Eight small screws pass down through a toy aircraft's foam wing into plastic bosses below. The foam needs something to spread the pressure.

- Screw: 1.4 mm thread, pan head 2.7 mm across.
- Hole in the foam: about 3.5 mm across, at the bottom of a round recess 5.2 mm across.
- The boss in that hole is about 3.2 mm across, and its top lies 0.3 mm below the recess's floor. The part should come to rest on it.
- Screw and part must reach the assembler as one piece that doesn't fall apart when handled.
- It stays in view on the upper side of the wing, where children touch it.
- Quantity: 1.6 million a year.

The screw's 2.7 mm head is smaller than the 3.5 mm hole, so alone it would never touch the foam. A disc 5 mm across does, with about 10 mm² of bearing area round the hole. It sinks 0.3 mm and then rests on the boss, which takes the rest of the screw's pull.

I mould it in ABS, 1 mm thick, eight to a shot, which gives one aircraft's set each time.

The bore is 1.2 mm, under the 1.4 mm thread. The screw is started through it beforehand, and its thread holds the collar with a bite of 0.1 mm a side. A 1.35 mm bore would leave only 0.025 mm a side, so a screw 0.05 mm under size, or a bore as much over, would let the collar drop off. At 1.2 mm, both at once still leave 0.05 mm a side. A small countersink at the top guides the screw's point in. The upper edge has a 0.3 mm radius, so nothing sharp is left on the wing.

The model, in CadQuery:

```python
"""Screw collar."""

import cadquery as cq

SCREW_D = 1.4
CLEAR_D = 1.6
COLLAR_D = 5
COLLAR_T = 1
COLLAR_BORE = SCREW_D - 0.2  # keeps the collar captive on its screw's thread

collar = (
    cq.Workplane("XY")
    .circle(COLLAR_D / 2)
    .extrude(COLLAR_T)
    .edges(">Z")
    .fillet(0.3)
    .faces(">Z")
    .workplane(origin=(0, 0, COLLAR_T))
    .cskHole(COLLAR_BORE, CLEAR_D, 60)
)

result = collar
```
